The rear handle of a hand plane is pulled down onto the iron body by a rod through the wood, leaning 32° from upright. The body has a No. 12-24 hole (5.5 mm, 1.058 mm pitch) with 9.7 mm of full thread; measured along the rod from its mouth, the handle's nut seats at 69.3 mm and needs 8 mm of the same thread. The bore is 7.9 mm, narrowing to 6 mm near the nut, and above the seat an 11.1 mm counterbore leads out. A hard push on the handle puts 300 N into the rod. The handle lifts straight up off an upright boss, so the rod has to come out first, from above. Wood shrinkage of 2 mm must be taken up. The plane lives in damp workshops; 20,000 rods are needed a year.

Eight millimetres of thread in the body, 69.3 mm to the nut's seat and 8 mm in the nut make a rod 85.3 mm long. It is cut from drawn S235 bar, 5.5 mm in diameter, and zinc plated against the damp. Mild steel is enough: 300 N on a thread core of about 14 mm² is 21 MPa.

There is no head, because the nut does the tightening and the rod must pass the 6 mm part of the bore. Instead the top end has a slot 0.8 mm wide and 1.6 mm deep. A screwdriver down the counterbore turns the rod out of the body before the leaning bore is lifted off its upright boss.

Each end is threaded for 14 mm. That is 6 mm more than is in use, so the nut can follow the wood as it shrinks. Chamfers of 0.5 mm start both threads.

CAD program (CadQuery, mm):

```python
"""Tote rod, drawn upright with its lower end on z = 0; the mouth of the body's hole is at z = 8.

In the plane it leans, so it is screwed out before the tote lifts off its upright boss.
"""

from math import cos, radians
import cadquery as cq

NO12 = 5.5
ENGAGE = 8
SLOT_DEEP = 1.6
TOTE_BOSS_Z = 15
TOTE_LEAN = 32
TOTE_AXIS = cq.Plane(origin=(-117, 0, 89)).rotated((0, TOTE_LEAN, 0))  # on top of the nut
TOTE_SEAT = (TOTE_AXIS.origin.z - TOTE_BOSS_Z) / cos(radians(TOTE_LEAN))  # from there down to the boss
NUT_L = 18
TOTE_ROD = TOTE_SEAT - NUT_L + 2 * ENGAGE
ROD_SLOT = 0.8


def rod(d, length, end):
    return cq.Workplane("XY").circle(d / 2).extrude(length).edges("<Z or >Z").chamfer(end)


length = TOTE_ROD

result = (
    rod(NO12, length, 0.5)
    .faces(">Z")
    .workplane(origin=(0, 0, length))
    .rect(NO12 + 1, ROD_SLOT)
    .cutBlind(-SLOT_DEEP)
)
```
